This ring forms the middle of a small servo's case and must carry the motor's heat outside.
- Outline 40.5 x 20.5 mm with corners of 0.8 mm radius, flush with the mouldings above and below, which stand 7.7 mm apart. x and y run from its centre.
- Each moulding has a lip, 37.9 x 17.9 outside with corners of 1.85 radius and 1.8 high, that enters the ring. A 0.7 mm rubber cord round each lip must seal.
- The motor, 15 mm across, passes upright through it at x = 7.75. It gives off 2.2 W steadily and 20 W for 2 s. Thermal paste is allowed.
- Four 2 mm screws at (±17.1, ±7.1) clamp the stack and pass inside the ring.
- Pegs 1.8 mm thick pass through at x = -14 and x = 1, y = ±6.6.
- Outdoor use, splashes. 30,000 a year at low cost.

Heat decides the material: 6063 aluminium conducts several hundred times better than a moulded plastic. Extruded box section, sawn to length and milled, leaves less metal to remove than solid bar.

The wall is 1.25 mm. Two saddles inside it follow the motor with 0.2 mm of play for paste. They are 3.5 mm high and give about 68 mm² together, so 2.2 W through paste of 1 W/m K costs some 6 K. They stop 2.1 mm short of each face, which clears the 1.8 mm lips.

The saddles run from x = 3.2 to 14.4, clear of the pegs at x = 1. Turned end for end they would hit the pegs at x = -14, so the band cannot go on back to front.

A rebate at each end, 0.5 mm wide and 1 mm high, leaves 0.55 mm for the 0.7 mm cord, a 21 % squeeze. A 30° lead-in keeps its edge from cutting the rubber.

The part in CadQuery (millimetres):

```python
"""Band. Two saddles take the motor's heat to the outside. The band goes on one way only: end for end, they meet the pegs at x = -14."""

import math
import cadquery as cq

BODY_L = 40.5
BODY_W = 20.5
CORNER_R = 0.8
BAND_Z0 = 6.0
DECK_Z0 = 13.7
OUTPUT_X = -10.0
WALL = 1.25
BORE_L, BORE_W, BORE_R = BODY_L - 2 * WALL, BODY_W - 2 * WALL, 1.9  # inside of the band
LEAD_IN = 0.3
SADDLE_X0, SADDLE_X1, SADDLE_GAP, SADDLE_DEPTH, SADDLE_PLAY = 3.2, 14.4, 12.4, 2.1, 0.2


class Teeth:
    """Involute spur teeth."""

    def __init__(self, module, count):
        self.module = module
        self.count = count

    @property
    def pitch_r(self):
        return self.module * self.count / 2


MOTOR_PINION = Teeth(0.3, 8)
FIRST_WHEEL = Teeth(0.3, 42)
THIRD_PINION = Teeth(0.5, 10)
OUTPUT_WHEEL = Teeth(0.5, 31)
CENTRE_X = OUTPUT_X + OUTPUT_WHEEL.pitch_r + THIRD_PINION.pitch_r
MOTOR_X = CENTRE_X + FIRST_WHEEL.pitch_r + MOTOR_PINION.pitch_r
MOTOR_D = 15.0
REBATE_W = 0.5
REBATE_H = 1.0
REBATE_LEAD_ANGLE = 30
MOTOR = [(MOTOR_X, 0)]
REBATE_LEAD = LEAD_IN * math.tan(math.radians(REBATE_LEAD_ANGLE))
ON_BASE = (True, True, False)


def outline(z, length, width, radius, x=0.0):
    """A rounded rectangle at level z."""
    plan = cq.Sketch().rect(length, width).vertices().fillet(radius)
    return cq.Workplane("XY", origin=(x, 0, z)).placeSketch(plan)


def bore_outline(z, out=0.0):
    """The bore of the band, grown by out all round."""
    return outline(z, BORE_L + 2 * out, BORE_W + 2 * out, BORE_R + out)


BAND_OPENINGS = [((x0 + x1) / 2, x1 - x0) for x0, x1 in ((-BORE_L / 2, SADDLE_X0), (SADDLE_X1, BORE_L / 2))]

height = DECK_Z0 - BAND_Z0
band = outline(0, BODY_L, BODY_W, CORNER_R).extrude(height)
for x, length in BAND_OPENINGS:
    band = band.cut(outline(0, length, BORE_W, BORE_R, x).extrude(height))
band = band.cut(cq.Workplane("XY").box(BORE_L, SADDLE_GAP, height, centered=ON_BASE))
# Thermal paste fills the play round the motor; it is left undrawn
band = band.cut(cq.Workplane("XY").pushPoints(MOTOR).circle(MOTOR_D / 2 + SADDLE_PLAY).extrude(height))
for z in (0, height - SADDLE_DEPTH):
    band = band.cut(bore_outline(z).extrude(SADDLE_DEPTH))
for z in (0, height - REBATE_H):
    band = band.cut(bore_outline(z, REBATE_W).extrude(REBATE_H))
# Lead-ins for the two seals
lead = bore_outline(0, REBATE_W + REBATE_LEAD).extrude(LEAD_IN, taper=REBATE_LEAD_ANGLE)
band = band.cut(lead).cut(lead.mirror("XY", (0, 0, height / 2)))

result = band
```
